- A recess in the rear cover of a lab machine that takes its supply connections, so that no fitting stands out beyond the cover.
- The cover is 1.5 mm painted steel with a flat area 485 mm wide. From the cabinet floor, heights up to 135 mm are free.
- To be fitted, with front sizes:
  - C14 mains inlet: flange 52 x 52, cut-out 27.5 x 47.5, M3 screws 40 apart
  - pressure regulator: 30 mm neck, ring nut 36 across flats, knob 22 high
  - gauge: 40 mm body, 61 mm flange, three M3 screws on a 51 mm circle
  - two bulkhead unions, M14, hexagon 17
- Inlet and gauge are screwed on from outside, with no access behind.
- Plugging in pushes with up to 100 N.
- 60 a year.

The tallest item sets the depth. The regulator's knob stands 22 mm off the floor of the recess, so I make it 24 mm deep and the knob stays 2 mm inside the cover.

Side by side the fittings take about 195 mm. A pan 300 x 84 keeps the plug and the hoses clear of each other, and its height clears the 61 mm gauge flange. One row keeps every connection in reach.

At 60 a year I cut the pan from 1.5 mm DC01 by laser and fold up four sides; a drawn pan would need a tool. The sides stop 4 mm short of the corners so they can't foul each other in the press brake. Their edges meet the back of the cover, where the pan is welded before painting.

The M3 holes for inlet and gauge are 4.2 mm, for press-in nuts, so both can be fitted from outside. The unions get 14.3 mm holes and the regulator 30.5.

CAD program (CadQuery, mm):

```python
"""Service tray, drawn lying on its back: from the middle of the pan's floor, x runs right, y up and z outward, as seen from outside the cover."""

import math
import cadquery as cq

SHEET, BEND_R = 1.5, 1.5
BEND_RELIEF = 1
SERVICE = (300, 84, 24)  # recess for mains, gas and vacuum
INLET_DX, REGULATOR_DX, BULKHEAD_DX = 105, -26, (58, -130)  # the unions: gas, vacuum
GAUGE_DX = -88
GAUGE_D = 40
GAUGE_CIRCLE = 51
MAINS_CUT = (27.5, 47.5, 1)
MAINS_SCREW_DX = 20
REGULATOR_HOLE = 30.5
BULKHEAD_HOLE = 14.3
CLINCH = {3: (4.2, 6.3, 1.5), 4: (5.4, 7.9, 2)}  # shank, body, height


def pair(middle, offset):
    return [middle - offset, middle + offset]


def ring(across, angles=(45, 135, 225, 315)):
    return [(across / 2 * math.cos(math.radians(a)), across / 2 * math.sin(math.radians(a))) for a in angles]


GAUGE_HOLES = ring(GAUGE_CIRCLE, (90, 210, 330))
STANDING = (True, True, False)


def channel(across, along, deep):
    """A sheet running along y with its two sides folded up; the inside of its floor lies on z = 0."""
    length = along - 2 * (SHEET + BEND_R + BEND_RELIEF)
    inside = (
        cq.Workplane("XY")
        .box(across - 2 * SHEET, length, deep, centered=STANDING)
        .edges("|Y and <Z")
        .fillet(BEND_R)
    )
    return (
        cq.Workplane("XY")
        .box(across, length, deep, centered=STANDING)
        .edges("|Y and <Z")
        .fillet(BEND_R + SHEET)
        .translate((0, 0, -SHEET))
        .cut(inside)
    )


def tray(size):
    """A pan with four folded sides; the inside of its floor lies on z = 0."""
    wide, high, deep = size
    return channel(wide, high, deep).union(channel(high, wide, deep).rotate((0, 0, 0), (0, 0, 1), 90))


# IEC C14 inlet with switch
inlet = (
    cq.Workplane("XY", origin=(-INLET_DX, 0, -SHEET))
    .box(MAINS_CUT[0], MAINS_CUT[1], SHEET, centered=STANDING)
    .edges("|Z")
    .fillet(MAINS_CUT[2])
)

pan = (
    tray(SERVICE)
    .cut(inlet)
    .pushPoints([(x, 0) for x in pair(-INLET_DX, MAINS_SCREW_DX)])
    .circle(CLINCH[3][0] / 2)
    .cutBlind(-SHEET)
    .pushPoints([(-REGULATOR_DX, 0)])
    .circle(REGULATOR_HOLE / 2)
    .cutBlind(-SHEET)
    .pushPoints([(-GAUGE_DX, 0)])
    .circle((GAUGE_D + 1) / 2)
    .cutBlind(-SHEET)
    .pushPoints([(u - GAUGE_DX, v) for u, v in GAUGE_HOLES])
    .circle(CLINCH[3][0] / 2)
    .cutBlind(-SHEET)
    .pushPoints([(-x, 0) for x in BULKHEAD_DX])
    .circle(BULKHEAD_HOLE / 2)
    .cutBlind(-SHEET)
)

result = pan
```
